This is the driven link of a crane robot's boom. It swings about a fixed foot pivot, and an electric push rod moves it. All positions are from the foot axis along the link.

- Foot: takes a pressed brass bush, 8.03 mm outside.
- 118 and 146 mm: two M3 bolts hold the push rod's clevis. The rod's eye is at 132 mm, 15 mm off the link's centre line and about 20 mm beside its mid-plane.
- 343 mm: a cross shaft with an 8.04 mm square must be held without any play. It carries torque to an undriven link on the other side.

The rod pulls with 100 N at most, at about 37° to the link with the boom low and about 84° with it upright. Of that, 4.5 N m leaves through the square with the boom low, and 6.6 N m with it upright. The link runs in a 7 mm gap at both ends, shared with the bush's flange at the foot and a 1.2 mm washer at the tip. Indoor use, hands nearby; 20 a year.

Two bending loads and a twist decide the material. In its own plane the link sees about 7.3 N m near the clevis with the boom low, and 10.7 N m with it upright. The rod also pulls 20 mm to one side, so with the boom low its 80 N along the link adds 1.6 N m flatwise. Its pull across the link, 60 N with the boom low and 99 N with it upright, twists the link with 1.2 and 2.0 N m. A plastic laminate would twist too far, so I choose 6061-T6 plate, 4 mm thick and 25 mm wide, which fits the 7 mm gap with room for flange and washer.

The weakest section is at the 12 mm hole 128 mm from the foot. With the boom low, in-plane bending gives about 20 MPa there. Flatwise, the 13 mm of metal left gives about 45 MPa. With the boom upright the two are about 29 and 7 MPa. The twist, shared by the two 6.5 mm strips beside the hole, adds a shear of about 25 MPa with the boom low and 41 MPa with it upright. Together they come to about 80 MPa in either position, far below the yield of about 275 MPa.

The outline is laser cut with round ends. The foot hole is reamed to 8 mm for the bush. The tip has a broached 8.00 mm square, 0.04 mm under the shaft, so it presses on without play. Two 3.4 mm holes take the clevis bolts, and a second 12 mm hole lies at 215 mm. Black anodising finishes it.

CAD program (CadQuery, mm):

```python
"""Drive link."""

import cadquery as cq

CLEAR_M3 = 3.4
LINK_L = 343
LINK_W = 25
LINK_T = 4
SPARE_HOLE, SPARE_AT = 12, 128
BUSH_D = 8
TIE_SQUARE = 8
FORK_PITCH = 28
CLEVIS_SCREWS = (-FORK_PITCH / 2, FORK_PITCH / 2)
CLEVIS_AT = 132


def flat_link(start, end, width, thickness, holes):
    link = (
        cq.Workplane("XY")
        .center((start + end) / 2, 0)
        .slot2D(end - start + width, width)
        .extrude(thickness)
    )
    for x, d in holes:
        link = link.cut(cq.Workplane("XY").center(x, 0).circle(d / 2).extrude(thickness))
    return link


FOOT_HOLES = [(0, BUSH_D), (SPARE_AT, SPARE_HOLE), (LINK_L - SPARE_AT, SPARE_HOLE)]
CLEVIS_HOLES = [(CLEVIS_AT + x, CLEAR_M3) for x in CLEVIS_SCREWS]
holes = FOOT_HOLES + CLEVIS_HOLES

link = flat_link(0, LINK_L, LINK_W, LINK_T, holes)
link = link.cut(
    cq.Workplane("XY").center(LINK_L, 0).rect(TIE_SQUARE, TIE_SQUARE).extrude(LINK_T)
)  # for the cross shaft

result = link
```
